Job: carry a prosthetic foot and drive it from a chain sprocket. Peak torque is 110 N m, reversing at each stride; the chain then pulls 2.8 kN, and the foot's proof load is 2,240 N.

Positions along the axis, in mm from the leg's load line:
- 6 to 13: outer bearing, 17 × 30 × 7, already in its ear when the shaft slides in
- 13.5 to 28.5: the foot's clamped hub, with a hexagon bore 18 across flats
- 30 to 31.8: case floor, with an opening of 22.6 diameter
- 38.6 to 43: sprocket, bore 21, with four M4 screws at 60, 120, 240 and 300° and two 4 mm dowels at 0 and 180°, all on a radius of 16
- 48 to 55: second bearing, 17 × 30 × 7

A magnet holder with a spigot just under 13 mm plugs into the end at 6. The place is dry, and the chain is waxed. Five a year.

Torque enters at the sprocket and leaves at the hexagon, so the section between them sets the strength. Taking the hexagon as an 18 mm round with a 13 mm bore, 110 N m gives 110,000 × 9/7,500 = 132 MPa of shear. Quenched and tempered 42CrMo4 carries that through reversing strides.

The shaft is turned from bar, the hexagon is milled, and the journals are ground. The hexagon, 17.97 across flats, is cut from a 22 mm collar that passes the floor's opening with 0.3 mm all round. A clamped hexagon has no backlash, which a key would soon get.

A 41 mm flange, 4.4 thick, backs the sprocket. It has four M4 threads and two dowel holes, and a 20.98 mm pilot centres the wheel.

The second bearing's journal is a press fit at 17.005. The outer one's is 16.99, so that the shaft can slide into a bearing already in place. The 13 mm bore runs right through, saves about 50 g and takes the magnet holder.

CAD program (build123d, mm):

```python
"""Ankle shaft."""

import math
from collections import namedtuple
from build123d import *

def polar(radius, angle, centre=(0, 0)):
    return centre[0] + radius * math.cos(math.radians(angle)), centre[1] + radius * math.sin(math.radians(angle))


Chain = namedtuple("Chain", "pitch bush gap plates plate_r pin tooth seat tip rise")
LEAD = 0.4
VAULT = 48
OUTER_LINE = 40.8
JOINT_BEARING = (17, 30, 7, 21.2)
HEAVY = Chain(pitch=8.5, bush=5, gap=4.75, plates=(1.8, 1.4), plate_r=4.2, pin=(3.28, 13.15), tooth=4.4, seat=2.58, tip=1.1, rise=1.3)
OUTER_WHEEL = OUTER_LINE - HEAVY.tooth / 2
HEX = 18
COLLAR_D = 22
PILOT_D = 21
HOLLOW_D = 13
HUB_GAP = 0.5
OVERSIZE, UNDERSIZE = 0.005, 0.01  # the k5 journal of the second bearing; the g6 journal that slides into the ear's bearing
DOWEL_SEAT = 3.99
JOINT_FLANGE_D, JOINT_FLANGE_T, JOINT_CIRCLE = 41, 4.4, 16
SCREW_ANGLES, DOWEL_ANGLES = (60, 120, 240, 300), (0, 180)
ANKLE_EAR = 2
EAR_T = 11
FOOT_HUB_END = 28.5


def level(z):
    return Plane.XY.offset(z)


def holes(points, d, mouth, end, lead=0.0, plane=Plane.XY):
    """Holes from the level of their mouth to that of their end, with a 45 degree lead-in or countersink."""
    way, seat = (0, 0, 0) if end > mouth else (180, 0, 0), (Align.CENTER, Align.CENTER, Align.MIN)
    with Locations(*[plane.location * Location((x, y, mouth), way) for x, y in points]):
        Cylinder(d / 2, abs(end - mouth), align=seat, mode=Mode.SUBTRACT)
        if lead:
            Cone(d / 2 + lead, d / 2, lead, align=seat, mode=Mode.SUBTRACT)


def stepped(start, *steps, lead=LEAD):
    """Half the section of a turned piece: (diameter, level at which it ends) in turn, with both ends chamfered."""
    points, z = [], start
    for d, end in steps:
        points, z = points + [(d / 2, z), (d / 2, end)], end
    first, last = points[0][0], points[-1][0]
    if lead:
        points = [(first - lead, start), (first, start + lead), *points[1:-1], (last, z - lead), (last - lead, z)]
    return Plane.XZ * Face(Wire.make_polygon([(0, start), *points, (0, z)]))


def circle_of(radius, angles, centre=(0, 0)):
    return [polar(radius, angle, centre) for angle in angles]


AXIS = [(0, 0)]
FOOT_HUB = (ANKLE_EAR + EAR_T + HUB_GAP, FOOT_HUB_END)


def joint_steps(ear):
    bore, _, width, _ = JOINT_BEARING
    return (ear + EAR_T - width, (bore - UNDERSIZE, ear + EAR_T), (COLLAR_D, OUTER_WHEEL - JOINT_FLANGE_T),
            (JOINT_FLANGE_D, OUTER_WHEEL), (PILOT_D - 0.02, VAULT), (bore + OVERSIZE, VAULT + width))


ear = ANKLE_EAR
hub = FOOT_HUB

with BuildPart() as shaft:
    revolve(stepped(*joint_steps(ear)))
    with BuildSketch(level(ear + EAR_T)):
        Circle(COLLAR_D)
        RegularPolygon((HEX - 0.03) / 2, 6, major_radius=False, mode=Mode.SUBTRACT)
    extrude(amount=hub[1] - ear - EAR_T, mode=Mode.SUBTRACT)
    holes(AXIS, HOLLOW_D, VAULT + JOINT_BEARING[2], ear)
    holes(circle_of(JOINT_CIRCLE, SCREW_ANGLES), 4, OUTER_WHEEL, OUTER_WHEEL - JOINT_FLANGE_T)
    holes(circle_of(JOINT_CIRCLE, DOWEL_ANGLES), DOWEL_SEAT, OUTER_WHEEL, OUTER_WHEEL - JOINT_FLANGE_T)

result = shaft.part
```
